- Carries a small robot gripper and couples it, by hand, to the arm's tool flange.
- Datum: flange face, z outward on the tool axis.
- Flange: nose 22 across to z = 6.5; two 2.5 mm dowels, 1.5 proud, on radius 13.7 at 210° and 330°.
- Lock: openings for a 26 mm spigot and three lugs to radius 16.2, 9.5 wide at 90°, 7 wide at 210° and 330°. A ring then turns over the lugs at z = 2 and presses with 70 N. Lock housing front: z = 6.5.
- Contact board: 22 across, 1 thick, a flat 10 from the axis toward −y, rear face at z = 9.5; it goes in from behind.
- Servo: body x −14.5 to 8.5, 12 wide, from z = 13.8; ears at z = 30.5, holes at x −17 and 11.
- Finger housing, 45 across, at z = 13.5: screw bosses at (±10, ±14.5).
- Load: 0.75 kg at z = 76; 0.72 N m twist. 150 a year.

Tilt and twist take separate ways. For tilt, 70 N on the 12.6 mm radius of the spigot's face resists 0.88 N m, and the load asks 0.75 x 9.81 x 0.076 = 0.56. For twist, two reamed holes take the flange's dowels, which stand 23.7 mm apart: 0.72 / 0.0237 = 30 N each, about 8 MPa in the nylon.

Sintered PA12 forms the lugs, the tall servo posts and the stepped bore together. The lugs are 2 mm thick. Ramps at their ends, 0.6 mm high, lift the ring as it turns. The wider lug lets the gripper in one way round only.

The bore is 22.6 mm, clear of the nose. It steps in to 20.2 at z = 10.5, where the contact board stops, and a flat keeps that from turning. Two posts rise 17 mm to the servo's ears, with pilot holes for tapping screws. Four sunk holes take the finger housing's screws. A groove and two scallops give the hand a grip.

The part in FreeCAD (millimetres):

```python
"""Gripper base. Here z counts from the wrist's pitch axis, so the flange face, the brief's datum, lies at z = 51.5."""

import math
import FreeCAD as App
import Part
from FreeCAD import Vector

SEAM = 0.3  # edge break that marks a seam
SLIP = 0.3  # play between printed faces
LEAD = 0.4  # lead-in chamfer
SLIP_PIN = 0.02  # play of a dowel in the part that comes off it, F7
CLEAR = {1.6: 1.8, 2: 2.4, 2.5: 2.9, 3: 3.4, 4: 4.5}  # clearance holes, ISO 273
PILOT = 1.7  # for a 2.2 tapping screw
FLANGE_FACE = 51.5
HAND_D = 45
HAND_SEAM = 65
SPIGOT, BAYONET_R, BAYONET_WIDTHS, BAYONET_TOP = 26, 16.2, (9.5, 7, 7), 53.5  # one lug is wider, so that the gripper goes in one way only
BAYONET_ANGLE, BAYONET_RAMP, DOWEL_R, DOWEL = 90, (2, 0.6), 13.7, (2.5, 4)
HAND_BACK, HAND_FLOOR, HAND_GROOVE_Z = 58.3, 61, 62.2
HAND_SCREWS = [(10, 14.5), (10, -14.5)]
SERVO_EARS, SERVO_HOLES = (82, 83.5), (-19.5, 8.5)
GRIP_MODULE = 0.8
SERVO_X = math.pi * GRIP_MODULE  # the pinion stands one tooth off the middle, so that the servo fits and both fingers are alike
TOOL_BOARD = (22, 1)
TOOL_BOARD_FLAT = 10
ORIGIN, Z_AXIS = Vector(0, 0, 0), Vector(0, 0, 1)


def polar(radius, angle):
    return radius * math.cos(math.radians(angle)), radius * math.sin(math.radians(angle))


def ring_of(radius, count, first=0):
    return [polar(radius, first + 360 * k / count) for k in range(count)]


def rods(d, z0, z1, points=((0, 0),)):
    """Cylinders along z, one at each point."""
    return [Part.makeCylinder(d / 2, z1 - z0, Vector(x, y, z0)) for x, y in points]


def block(xs, ys, zs):
    """A box between the given limits."""
    low = Vector(min(xs), min(ys), min(zs))
    return Part.makeBox(*[abs(b - a) for a, b in (xs, ys, zs)], low)


def outline(points):
    """The face of a closed polygon."""
    return Part.Face(Part.makePolygon(points + points[:1]))


TOOL_DOWELS = ring_of(DOWEL_R, 3, BAYONET_ANGLE)[1:]  # under the two narrow lugs

r, room = HAND_D / 2, TOOL_BOARD[0] / 2 + SLIP
profile = [(room, FLANGE_FACE), (SPIGOT / 2 - LEAD, FLANGE_FACE), (SPIGOT / 2, FLANGE_FACE + LEAD), (SPIGOT / 2, HAND_BACK), (r - 2, HAND_BACK), (r, HAND_BACK + 2),
           (r, HAND_SEAM - SEAM), (r - SEAM, HAND_SEAM), (room - 1.2, HAND_SEAM), (room - 1.2, HAND_FLOOR + TOOL_BOARD[1]), (room, HAND_FLOOR + TOOL_BOARD[1])]
base = outline([Vector(x, 0, z) for x, z in profile]).revolve(ORIGIN, Z_AXIS, 360)

# a flat clocks the board; it reaches 1 mm into the wall
flat = block((-5.5, 5.5), (-room - 1, -TOOL_BOARD_FLAT - 0.1), (HAND_FLOOR - 1, HAND_FLOOR + TOOL_BOARD[1]))
base = base.fuse(flat).removeSplitter()

# bayonet lugs, with ramps that lift the lock ring
disc = rods(2 * BAYONET_R, FLANGE_FACE, BAYONET_TOP)[0]
lugs = []
for k, width in enumerate(BAYONET_WIDTHS):
    half = [(width / 2, FLANGE_FACE), (width / 2, BAYONET_TOP - BAYONET_RAMP[1]), (width / 2 - BAYONET_RAMP[0], BAYONET_TOP)]
    points = [Vector(SPIGOT / 2 - 1.2, y, z) for y, z in half + [(-y, z) for y, z in half[::-1]]]
    lug = outline(points).extrude(Vector(BAYONET_R, 0, 0))
    lug.rotate(ORIGIN, Z_AXIS, BAYONET_ANGLE + 120 * k)
    lugs.append(lug.common(disc))
base = base.fuse(lugs).removeSplitter()

# the grip groove along one side
x, y = polar(r + 0.2, 15)
circle = Part.makeCircle(1.4, Vector(x, y, HAND_GROOVE_Z), Vector(y, -x, 0))
groove = Part.Face(Part.Wire(circle)).revolve(ORIGIN, Z_AXIS, 150)
base = base.cut(groove)

# a thumb scallop at each of its ends
scallops = [Part.makeSphere(6, Vector(*polar(r + 4.8, angle), HAND_GROOVE_Z - 1)) for angle in (5, 175)]
base = base.cut(scallops)
base = base.cut(rods(DOWEL[0] + SLIP_PIN, FLANGE_FACE, BAYONET_TOP + 1, TOOL_DOWELS))

# two posts for the servo
servo_holes = [SERVO_X + x for x in SERVO_HOLES]
posts = [block((x - way * 2.2, x + way * 2.1), (-2.8, 2.8), (HAND_SEAM, SERVO_EARS[0])) for x, way in zip(servo_holes, (-1, 1))]
base = base.fuse(posts).removeSplitter()
base = base.cut(rods(PILOT, SERVO_EARS[0] - 6.5, SERVO_EARS[0], [(x, 0) for x in servo_holes]))

screws = HAND_SCREWS + [(-x, -y) for x, y in HAND_SCREWS]
base = base.cut(rods(4.6, HAND_BACK, HAND_BACK + 2.5, screws))
base = base.cut(rods(CLEAR[2], HAND_BACK, HAND_SEAM, screws))

result = base
Part.show(result)
```
